Under the drone's body, a cross tube ties the tops of the landing rack together. Datum is the tube's middle. It is bonded into two collars, 32 mm long, with their middles at ±275 mm. Their sockets are eight-sided, 25.4 mm wide and 45.4 high, with corners cut 6.1, and include 0.2 mm of glue a side.

Three forks from the body straddle it at 0 and ±150 mm, in slots 25.2 mm wide, and may rest on its top. In a 3 g landing they press down with 500 N each. I want the tube to survive that without help from the rack's plates beside it. It gets wet and muddy. Mass counts, as on anything that flies. 100 a year.

Taken as a beam on its two collars, the tube sees most at the middle: 750 N × 275 mm less 500 N × 150 mm, or 131 N m. The sockets set the outside at 25 x 45 mm with corners cut 6, standing on edge, so the wall is what I can choose.

A 1.2 mm wall gives a section modulus of about 1,545 mm³ and 85 MPa. 6063-T6 yields at 170, so there is a factor of two at only 145 mm² of metal. This alloy extrudes well in thin walls.

The tube is 582 mm long, flush with the collars' outer ends, so the glue has their full length. It has no holes: everything is bonded on or straddles it. It is sawn from the extrusion, its edges are brushed, and it is anodised with the bonded faces masked.

The model, in CadQuery:

```python
"""Beam tube."""

import math
import cadquery as cq

LEG_T, LEG_W, LEG_CORNER, LEG_R = 25, 45, 6, 4
LEG_WALL = 1.2  # legs, cross tubes and skids
COLLAR_L = 32
BEAM_COLLAR_X = 275
BEAM_HALF = BEAM_COLLAR_X + COLLAR_L / 2


def octagon_bar(length, width, height, corner, radius, grow=0):
    return (
        cq.Workplane("XY")
        .box(length, width + 2 * grow, height + 2 * grow)
        .edges("|X")
        .chamfer(corner + grow * (2 - math.sqrt(2)))
        .edges("|X")
        .fillet(radius + grow)
    )


def make_beam_tube():
    leg = octagon_bar(2 * BEAM_HALF, LEG_T, LEG_W, LEG_CORNER, LEG_R)
    bore = octagon_bar(2 * BEAM_HALF, LEG_T, LEG_W, LEG_CORNER, LEG_R, -LEG_WALL)
    return leg.cut(bore)


result = make_beam_tube()
```
